- Three jobs on a toy robot's wheel axle: turn the wheel, slip when the wheel is forced, and rock the robot's arm.
- Datum: the axle's axis, and the face of a loose washer at 0 along it.
- Axle: 6.2 mm diameter, a cross of four ribs 2.8 mm wide with flutes between. The part goes on from the side, by hand.
- Wheel: its hub face is at 6.2 mm. Two springy sockets, 3.4 mm bore and 8.5 mm deep, open at 7.7 mm, each 9 mm from the axis.
- Arm: its round end, 2.9 mm in radius, lies between 1.9 and 5.7 mm. It hangs 37.5 mm below a pivot that is 37.5 mm above the axle, and should rock about 12 degrees a turn.
- Torque: carry 22 mN m; slip before 74 mN m.
- 100,000 a year.

Slipping without breaking asks for a spring, so this is a two-jawed acetal clip. A rounded rib on each jaw lies in a flute with 0.07 mm of preload. To slip, each jaw lifts 0.37 mm over the axle's ribs, at an estimated 40 mN m, which needs a test. The pocket ends in an ellipse, so the jaws thicken toward their roots and bend evenly.

The clip is 6 mm thick to fit between washer and hub. A 3.6 mm peg, 6.5 mm long, enters one wheel socket by about 5 mm. Its root is cored from behind to avoid a thick lump.

The body round the peg doubles as the cam. It reaches 12.05 mm from the axis, against 4.5 mm at the flanks, and on the arm's 37.5 mm radius that makes about 12 degrees. The mould parts in the clip's middle plane and needs no slide.

CAD program (build123d, mm):

```python
"""Drive clip. The axle lies at the origin with a flute toward each jaw; the peg stands on the outer face, and the nose is the cam for the arm.
z = 0 is the clip's middle plane, about 3.1 from the washer's face, and z runs out toward the wheel.
When a wheel is forced, the jaws lift 0.37 and ratchet over the axle's ribs at about 40 mN m, which spares the gears."""

import math
from types import SimpleNamespace
from build123d import *

LARGE = SimpleNamespace(rod=6.2, neck=4.0, flange=1.4, groove=3.0, plain=8.4, rib=2.2, edge=0.3, floor=10.1, reach=18.75, relief=0.85, throat=5.6, half=4.65, web=1.3, hole=6.4)  # the kit's thick rods and their connector; the clip needs only the rod's diameter
AXLE = SimpleNamespace(rod=LARGE.rod, rib=2.8, journal=8.6, neck=5.6, neck_l=0.6, flank=30)  # a journal for each rim, and behind it a neck for the rim's beads
DRAFT, SKIN_DRAFT = 0.6, 1
PEG_D = 3.6
PEG_L = 6.5
PEG_OFFSET = 9
CLIP_THICK, CLIP_HALF, CLIP_JAW, CLIP_NOSE = 6, 4.5, 5.5, 3.05
CLIP_ROOM, CLIP_POCKET, CLIP_SWEEP = 3.3, 6.9, 5.6  # half width and end of its pocket, and the length over which that rounds off
CLIP_RIB_R, CLIP_PRELOAD = 3.2, 0.07


def polar(radius, degrees):
    return radius * math.cos(math.radians(degrees)), radius * math.sin(math.radians(degrees))


def slope(depth, degrees=DRAFT):
    return depth * math.tan(math.radians(degrees))


def outline(points):
    """A polygon as it stands, whichever way its points run."""
    turn = sum(a[0] * b[1] - a[1] * b[0] for a, b in zip(points, [*points[1:], points[0]]))
    return Face(Wire.make_polygon(points if turn > 0 else points[::-1]))


def turned(points):
    """A solid of revolution about z from (radius, z) points."""
    with BuildPart() as solid:
        with BuildSketch(Plane.XZ):
            add(outline(points))
        revolve(axis=Axis.Z)
    return solid.part


mouth, brim = polar(AXLE.rod / 2, 45 + math.degrees(math.asin(AXLE.rib / AXLE.rod)))  # the edge of a flute
body = outline([(-CLIP_JAW, -CLIP_HALF), (4, -CLIP_HALF), (PEG_OFFSET + 1, -2.8), (PEG_OFFSET + 1, 2.8), (4, CLIP_HALF), (-CLIP_JAW, CLIP_HALF)])
gap = [(-CLIP_JAW, CLIP_ROOM + 0.3), (-3, CLIP_ROOM), (CLIP_POCKET - CLIP_SWEEP, CLIP_ROOM)]
with BuildPart() as clip:
    with BuildSketch() as plan:
        add(body)
        with Locations((PEG_OFFSET, 0)):
            Circle(CLIP_NOSE)
        with BuildSketch(mode=Mode.SUBTRACT):  # the pocket ends in an ellipse, so the jaws thicken toward their roots and bend evenly
            with BuildLine():
                Polyline(*[(x, -y) for x, y in gap[::-1]], *gap)
                EllipticalCenterArc((CLIP_POCKET - CLIP_SWEEP, 0), CLIP_SWEEP, CLIP_ROOM, start_angle=-90, arc_size=180)
            make_face()
        with BuildSketch():  # locking ribs, which lie in the flutes
            y = brim + math.sqrt(CLIP_RIB_R ** 2 - mouth ** 2) - CLIP_PRELOAD
            with Locations((0, y), (0, -y)):
                Circle(CLIP_RIB_R)
            add(body, mode=Mode.INTERSECT)
        fillet([v for v in plan.vertices() if abs(v.X + CLIP_JAW) < 0.01 and abs(abs(v.Y) - CLIP_HALF) < 0.01], 0.6)
    extrude(amount=CLIP_THICK / 2, both=True)
    top = CLIP_THICK / 2 + PEG_L
    with Locations((PEG_OFFSET, 0)):
        add(turned([(0, 0), (PEG_D / 2, 0), (PEG_D / 2, CLIP_THICK / 2), (PEG_D / 2 - slope(PEG_L, SKIN_DRAFT), top), (0, top)]))
        add(turned([(0, -CLIP_THICK / 2), (1.2, -CLIP_THICK / 2), (1.1, 1), (0, 1)]), mode=Mode.SUBTRACT)  # cored
    fillet(clip.faces().sort_by(Axis.Z)[-1].edges(), 1.3)

result = clip.part
```
